A small geared motor sets the speed of a driverless field machine by pushing a rod. This part holds the motor to the frame. Datum: the motor's axis, which runs sideways; z up.

- Motor: 56 mm flange with four M5 threads, 12 mm deep, on a 42 mm circle at 45 degrees. Its 20 mm shaft points outboard.
- Frame rail: 60 mm high, its underside 66 mm above the axis. Its inner face lies 8 mm outboard of the motor's mounting face.
- A 60 mm arm on the shaft, hanging down, pushes the rod fore and aft. At the motor's peak of 18 N·m that is 300 N.
- Splashed with mud and water.
- 100 a year.

The motor's face and the rail's face lie 8 mm apart, so a flat 8 mm plate does the job without a fold: the motor screws to one side and the rail is welded to the other. It is laser-cut from S235, which welds easily, and the screw holes are drilled. Against mud and water it is painted together with the frame, once it is welded on.

The plate is 76 mm wide, 10 mm more than the flange on each side. It reaches 118 mm above the axis. That laps the rail by 52 mm and stops 8 mm short of its top, which leaves a ledge for the weld. A 24 mm hole clears the shaft, and four of 5.5 mm take the screws.

Strength is no concern. The rod's 300 N acts 126 mm below the rail, and 38 N·m on a section of 76 by 8 mm is 5 MPa.

The part in OpenSCAD (millimetres):

```openscad
// Speed servo plate, drawn flat: the motor's axis is z, pointing outboard from the motor's face at z = 0; x runs fore and aft, and y is up.

$fn = 96;

DECK_Z = 800;
DECK_WALL = 4;
BEARER = [40, 40, 3];
PLATE_T = 8;
BEARER_TOP = DECK_Z - DECK_WALL;
RAIL_TOP = BEARER_TOP - BEARER[1];
CASE_INPUT = [1200, 630];
SERVO_PCD = 42;
eps = 0.01;

function polar(radius, degrees) = radius * [cos(degrees), sin(degrees)];

function ring(pcd, count, first = 45) =
    [for (k = [0 : count - 1]) polar(pcd / 2, first + 360 * k / count)];

module rect(u0, u1, v0, v1, r) {
    offset(r = r)
        offset(delta = -r)
            translate([u0, v0])
                square([u1 - u0, v1 - v0]);
}

module bore(d, places = [[0, 0]]) {
    for (p = places)
        translate([p[0], p[1], -eps])
            cylinder(d = d, h = PLATE_T + 2 * eps);
}

difference() {
    linear_extrude(PLATE_T)
        rect(-38, 38, -38, RAIL_TOP - 8 - CASE_INPUT[1], 10);
    bore(24);
    bore(5.5, ring(SERVO_PCD, 4));
}
```
